Background: a wooden grip spins on this pin at the end of a grinder's crank. The pin is fitted once and never removed.

Requirements, with the crank's outer face as zero:
- inward, the crank has a 7.45 mm hole 12.5 mm long, with a 9 mm, 90° countersink at its far end;
- outward, the grip is 65.5 mm long, with an 8 mm bore for the first 62 mm and then a 9.5 mm pocket;
- the grip must turn freely, with a little end play, and must not come off;
- no metal may stand out of the grip's nose;
- the hand may push sideways with 150 N at the grip's middle;
- splashes and washing; 50,000 a year.

The far end must be spun over in the crank, so the steel has to be soft: C10C, cold headed, with a knurled tail and zinc plating.

A straight 7.5 mm pin fills the crank's hole tightly and leaves 0.5 mm of play in the grip. With no step there is no notch where bending peaks, at the crank's face: 150 N × 33 mm = 5 N m, or 121 MPa.

The head's underside stands 63 mm out, 1 mm beyond the pocket's floor, and that is the grip's end play. A stop on the press sets it. The head is 9.2 mm across, wide enough to hold the 8 mm bore, and 2.5 mm thick, so it never stands out of the nose. The tail is spun flush into the countersink, which locks the pin against pulling out; the knurl keeps it from turning.

The part in CadQuery (millimetres):

```python
"""Grip pin. From the crank's face. The knurled tail is pressed in to a stop that sets the grip's play, then spun flush into its countersink."""

import cadquery as cq

END_L = 12.5
GRIP = [(9, 2), (7.7, 10), (9, 19), (11, 55), (6.4, 65.5)]  # radius, length
GRIP_L, GRIP_PLAY = GRIP[-1][1], 0.5
GRIP_SINK_L = 3.5
AXLE_D, AXLE_HEAD_D, AXLE_HEAD_T = 7.5, 9.2, 2.5
RIVET_HEAD_D = 9
AXLE_L = GRIP_L - GRIP_SINK_L + 2 * GRIP_PLAY

head, sunk = (AXLE_HEAD_D / 2, AXLE_L + AXLE_HEAD_T), (RIVET_HEAD_D - AXLE_D) / 2

result = (
    cq.Workplane("XZ")
    .polyline([
        (0, -END_L),
        (RIVET_HEAD_D / 2, -END_L),
        (AXLE_D / 2, sunk - END_L),
        (AXLE_D / 2, AXLE_L),
        (head[0], AXLE_L),
        head,
        (0, head[1]),
    ])
    .close()
    .revolve(360, (0, 0), (0, 1))
    .faces(">Z")
    .edges()
    .chamfer(0.8)
)
```
